Beside a bottle conveyor, a gripping belt runs round two pulleys between a lower and an upper plate. This part closes the outer long side, where an operator stands.

- The plates are aluminium, 9.53 mm thick and 375 mm long, with a 55 mm gap between them.
- Datum: the plates' left end. Their outer edges have M5 threads, 10 mm deep, at 20, 131.7, 243.3 and 355 mm, in the middle of each plate's thickness.
- The belt runs 3 mm inside the plates' outer edges. A hand pushing with 100 N must not bend the part onto it.
- It comes off with a hand tool for belt changes.
- It is touched and wiped daily, and should not show marks.
- 60 a year.

Only 3 mm separates this cover from a moving belt, so I checked its stiffness first. A flat 3.04 mm sheet, held along both edges, spans 64.5 mm between the screw rows. Under 100 N a strip as wide as the screw pitch bends about 0.03 mm. Half the gauge would bend about 0.24 mm and still clear the belt; I chose the thicker sheet because it dents less easily when knocked.

It is 375 mm long, flush with the plates' ends, and 80 mm high, 3 mm past the plates above and below. Eight 5.5 mm holes match the threads in the edges, and their play takes up small errors between the two plates. The corners are rounded by 2 mm.

I cut it from 5052-H32 on the laser; it needs no fold. Grey anodising gives a surface that stands daily hands and wiping. Short M5 screws, about 7 mm into the plates, let it come off without disturbing the belt.

The model, in CadQuery:

```python
"""Front cover."""

import cadquery as cq

PLATE = 3.04
BLOCK = 9.53
CLEAR = {4: 4.5, 5: 5.5, 6: 6.6, 8: 9, 10: 11, 12: 13.5}
GRIP_DRIVE_X = 320
GRIP_IDLER_X = {1: 55, -1: -205}
GRIP_LOW = 78
GRIP_ROOM = 55
GRIP_TOP = GRIP_LOW + 2 * BLOCK + GRIP_ROOM


def grip_screws(side):
    """Where the cover's screws go along a side belt."""
    first, last = GRIP_IDLER_X[side] - 35, GRIP_DRIVE_X + 35
    count = 4 if side > 0 else 5
    return [first + k * (last - first) / (count - 1) for k in range(count)]


def cover_screws(side):
    return [(x, y) for x in grip_screws(side) for y in (GRIP_LOW + BLOCK / 2, GRIP_TOP - BLOCK / 2)]


def grip_cover(side):
    first, last = GRIP_IDLER_X[side] - 55, GRIP_DRIVE_X + 55
    return (
        cq.Workplane("XY", origin=(first, GRIP_LOW - 3, 0))
        .box(last - first, GRIP_TOP - GRIP_LOW + 6, PLATE, centered=False)
        .edges("|Z")
        .fillet(2)
        .faces(">Z")
        .workplane(origin=(0, 0, 0))
        .pushPoints(cover_screws(side))
        .hole(CLEAR[5])
    )


def make_front_cover():
    return grip_cover(1)


result = make_front_cover()
```
